In a robot's outer arm, a cable trunk rises out of the floor and must be held upright before it fans out, and a small circuit board needs a place beside it. One bracket should do both; 300 a year. Measure from the elbow axis along the arm, and up from two cast pads with M4 threads at 104 mm, 20 mm to each side. The trunk, 17 mm thick, comes up at 135 mm on the centre line and tugs sideways as the elbow turns. Rubber-lined P-clips hold it, with its middle 11.5 mm off their seat and 16.5 mm beside their screw. The board is 52 x 70 mm with holes on 44 x 62 mm. The elbow motor fills the space up to 50 mm from the axis and to a height of 117, another motor begins at 161, and the cover leaves 140 mm of width.

The free space is a tall slot between two motors, so I fold a strip 76 mm wide into a C. The foot stands on the pads, the upright runs beside the trunk, and the top turns back toward the elbow and carries the board, ending 4 mm short of the motor's space.

The upright's face lies at 121 mm, so a clip holds the trunk at 132.5, within 3 mm of where it rises. Two clips, at heights of 16 and 46 mm, hold its direction as well as its place against the sideways tug.

The top at 104 mm would hide the foot's screws. Two 9 mm holes straight above them let the M4 heads and the key through, before the board goes on.

It is 2 mm DC01, laser cut with all its holes, bent twice and zinc plated. Pressed spacers carry the board and clinch nuts take the clip bolts, so nobody holds a nut inside the arm.

The part in FreeCAD (millimetres):

```python
"""Harness stand."""

import FreeCAD as App
import Part
from FreeCAD import Vector


def pairs(*spots):
    return [(x, side * y) for x, y in spots for side in (1, -1)]


CLEAR = {3: 3.4, 4: 4.5, 5: 5.5, 6: 6.6, 8: 9.0}
CLINCH_HOLE = {3: 4.2, 4: 5.4}
SHEET_T = 2
BEND_R = 2
BOARD_HOLES = pairs((-22, 31), (22, 31))
CLIP_T = 1
LINED_CLIP = (17, 3)
STAND_X, STAND_Z, STAND_TOP, STAND_W, STAND_CLIP_Z, RIB_X = 120, 0, 104, 76, (16, 46), 104
STAND_SCREWS = pairs((RIB_X, 20))
JUNCTION_X = 84


def holes_on(centres, d, axis=Vector(0, 0, 1)):
    """Holes through a sheet whose middle holds the centres."""
    return [Part.makeCylinder(d / 2, 2 * SHEET_T, c - axis * SHEET_T, axis) for c in centres]


def clip_eye(size, band=CLIP_T):
    """The middle of a P-clip's loop, from the face under its screw."""
    return 0, -size / 2 - band - 5, size / 2 + band


# The folded strip, first with sharp corners
outer_x = STAND_X + SHEET_T / 2
inner_x = STAND_X - SHEET_T / 2
foot_x = RIB_X - 9
tip_x = JUNCTION_X - 30
section = [
    (foot_x, STAND_Z),
    (outer_x, STAND_Z),
    (outer_x, STAND_TOP),
    (tip_x, STAND_TOP),
    (tip_x, STAND_TOP - SHEET_T),
    (inner_x, STAND_TOP - SHEET_T),
    (inner_x, STAND_Z + SHEET_T),
    (foot_x, STAND_Z + SHEET_T),
]
points = [Vector(x, -STAND_W / 2, z) for x, z in section]
stand = Part.Face(Part.makePolygon(points + points[:1])).extrude(Vector(0, STAND_W, 0))

# Bends
for x, radius in ((outer_x, BEND_R + SHEET_T), (inner_x, BEND_R)):
    bends = [
        e for e in stand.Edges
        if abs(e.CenterOfMass.x - x) < 1e-3 and abs(e.CenterOfMass.y) < 1e-3
    ]
    stand = stand.makeFillet(radius, bends)

# Holes
bottom_z = STAND_Z + SHEET_T / 2
top_z = STAND_TOP - SHEET_T / 2
clip_y = clip_eye(*LINED_CLIP)[1]
holes = holes_on([Vector(x, y, bottom_z) for x, y in STAND_SCREWS], CLEAR[4])
holes += holes_on([Vector(x, y, top_z) for x, y in STAND_SCREWS], 9)
holes += holes_on([Vector(JUNCTION_X + x, y, top_z) for x, y in BOARD_HOLES], CLINCH_HOLE[3])
holes += holes_on([Vector(STAND_X, clip_y, z) for z in STAND_CLIP_Z], CLINCH_HOLE[4], Vector(1, 0, 0))

result = stand.cut(holes)
Part.show(result)
```
